- Datum: the flat foot of a lift motor, where a 4 mm mounting plate closes it; z into the motor, mm.
- Job: keep rain and grit away from the lower bearing, and keep its outer ring from creeping out.
- The bearing lies in a 31.98 bore that opens at z 0 with a 0.5 chamfer. Its 32 mm outer ring starts at z 7.
- A 15 mm shaft spins inside and ends at z 3.1. Its circlip, at z 5 to 6, sweeps 22 across.
- The mounting plate has a 24 mm hole on the same axis.
- Rotor thrust goes into shoulders in the motor, not into this part.
- It must stay put while the motor is handled without its plate.
- 16,000 a year, outdoors, beside a warm motor.

There is no thrust to carry, only a hole to close and a ring to guard, so a small moulded cup does it. PA6-GF30 stands the motor's warmth, and 16,000 a year suit a mould.

The cup lies between plate and bearing. Its skirt is 6.9 mm high, 0.1 short of the outer ring, so the plate closes flat and the ring still can't creep.

Only about 1.5 mm of the rim grips, just past the bore's chamfer: 32.06 mm in a 31.98 bore. Above that the skirt tapers, which eases it in. This holds the cup until the plate traps it.

A 23.8 mm pilot reaches 3 mm into the plate's hole. It makes room below the shaft's end, 4.4 mm clear. Inside the skirt the circlip turns freely.

The walls are about 1.4 to 2 mm thick. The gate sits in the middle of the pilot's outside, where nothing touches.

CAD program (FreeCAD, mm):

```python
"""Bearing cover. Trapped between the motor plate and the bearing's outer ring. The motor's foot, z 0 in the brief, lies at z 45 here."""

import FreeCAD as App
import Part
from FreeCAD import Vector

PLATE_Z = 45
PLATE_HOLE = 24
BEARING_SEAT = 31.98
BEARING_Z = (52, 88)

pilot, rim, skirt = PLATE_HOLE / 2 - 0.1, BEARING_SEAT / 2 + 0.04, BEARING_Z[0] - PLATE_Z - 0.1
points = [(0, -3), (pilot - 0.3, -3), (pilot, 0), (rim, 0), (rim, 1.5), (rim - 0.4, skirt), (rim - 1.8, skirt), (rim - 2, 2),
          (pilot - 1.6, 2), (pilot - 1.9, -1.3), (0, -1.3)]
profile = Part.makePolygon([Vector(r, 0, PLATE_Z + z) for r, z in points + points[:1]])
cover = Part.Face(profile).revolve(Vector(0, 0, 0), Vector(0, 0, 1), 360)

result = cover
Part.show(result)
```
